Please design the front wall of a table-top coin chest, 370 mm long and 112 mm high outside. We need 200 a year, for indoor use.

Measure from the outer face, the top edge and mid-length. The end walls' ends are mitred at 45° for the outer 5 mm, then square, stopping 5 mm behind your outer face; their inner faces are 170 mm from mid-length. The 4 mm floor has its top 94 mm down and its edge 10.5 mm in. Trays start 17.5 mm in, behind a 1 mm lining. The lid closes on the top edge, flush with the outer face.

A lock drops in from above: plate 70 x 8 x 2 mm, round-ended, centred 7.5 mm in; case 42 x 4.4 mm, centred 9 mm in, reaching 22 mm down; two 2.5 x 12 screws 60 mm apart, up to 40 N on one. The key's axis is 13.5 mm down; its barrel is 4 mm, and its bit reaches 6 mm below the axis. Two escutcheon screws, 2 mm, sit 16.5 mm apart, 17 mm down, and go 6.3 mm deep.

The lock sets the thickness. A mortise 5.2 mm wide round the 4.4 mm case, in a 15 mm wall, leaves 6.4 mm outside and 3.4 mm inside. The escutcheon's screws therefore end 0.1 mm short of the mortise.

The wall is planed mahogany with the grain along its length, routed and varnished. The mortise is 45 mm long and 23 mm deep, with 2.5 mm end radii from the cutter. The plate's recess is 2 mm deep with 0.3 mm of room round it, so the lid can close over it. The keyhole is a plain upright slot, 5 x 10 mm, which passes barrel and bit together. Pilots are 1.75 mm for the lock and 1.4 mm for the escutcheon.

At each end the outer 5 mm is mitred, which hides the end grain. The rest steps back to 15 mm from the corner and butts on the end wall. A groove 4.2 mm high and 5 mm deep takes the floor with 0.5 mm to spare at its edge. The top outer edge has a 0.6 mm chamfer.

CAD program (CadQuery, mm):

```python
"""Front wall. x = 0 at mid-length; z runs up from the bottom edge, so the top edge is at z = HEIGHT."""

import cadquery as cq

LENGTH = 370
HEIGHT = 112
WALL, MITRE = 15, 5  # corners are mitred outside and rebated inside
EASE = 0.6  # chamfer on the top outer edge, at the lid's seam
FIT = 0.3  # room round the lock's plate
FLOOR_Z = 14
GROOVE_W = 4.2
GROOVE_DEPTH = 5
SCREW_L = 12
PILOT = 1.75
SMALL_PILOT = 1.4
BACKSET = 13.5
LOCK_IN = 9  # from the wall's face to the middle of the case
PLATE_L, PLATE_W, PLATE_T, PLATE_PITCH = 70, 8, 2, 60
MORTISE_L, MORTISE_W, MORTISE_DEPTH, MORTISE_R = 45, 5.2, 23, 2.5
KEYWAY_W, KEYWAY_L = 5, 5  # keyhole in the wood
OVAL_DROP = 3.5
OVAL_PITCH = 16.5


def pair(pitch, x=0, y=0):
    return [(x - pitch / 2, y), (x + pitch / 2, y)]


def recess(origin, length, width, depth, screws):
    """The room for a brass plate under the plane, with the pilots of its screws."""
    room = cq.Workplane("XY", origin=origin).slot2D(length + 2 * FIT, width + 2 * FIT).extrude(-depth)
    pilots = cq.Workplane("XY", origin=origin).pushPoints(screws).circle(PILOT / 2).extrude(-SCREW_L)
    return room.union(pilots)


def wall(length, rebate):
    """Outer face at y = 0. Behind the mitre, each end steps back to `rebate` from the corner."""
    half = [(length / 2, 0), (length / 2 - MITRE, MITRE), (length / 2 - rebate, MITRE), (length / 2 - rebate, WALL)]
    groove = cq.Workplane("XY", origin=(0, WALL, FLOOR_Z)).box(
        length, 2 * GROOVE_DEPTH, GROOVE_W, centered=(True, True, False)
    )
    return (
        cq.Workplane("XY")
        .polyline(half + [(-x, y) for x, y in reversed(half)])
        .close()
        .extrude(HEIGHT)
        .cut(groove)
        .faces(">Z")
        .edges("<Y")
        .chamfer(EASE)
    )


plate = recess((0, WALL / 2, HEIGHT), PLATE_L, PLATE_W, PLATE_T, pair(PLATE_PITCH))
mortise = (
    cq.Workplane("XY", origin=(0, LOCK_IN, HEIGHT))
    .rect(MORTISE_L, MORTISE_W)
    .extrude(-MORTISE_DEPTH)
    .edges("|Z")
    .fillet(MORTISE_R)
)
keyway = (
    cq.Workplane("XZ")
    .center(0, HEIGHT - BACKSET - KEYWAY_L / 2)
    .slot2D(KEYWAY_L + KEYWAY_W, KEYWAY_W, 90)
    .extrude(-LOCK_IN)
)
oval_pilots = (
    cq.Workplane("XZ")
    .pushPoints(pair(OVAL_PITCH, y=HEIGHT - BACKSET - OVAL_DROP))
    .circle(SMALL_PILOT / 2)
    .extrude(-LOCK_IN)
)

result = wall(LENGTH, WALL).cut(plate).cut(mortise).cut(keyway).cut(oval_pilots)
```
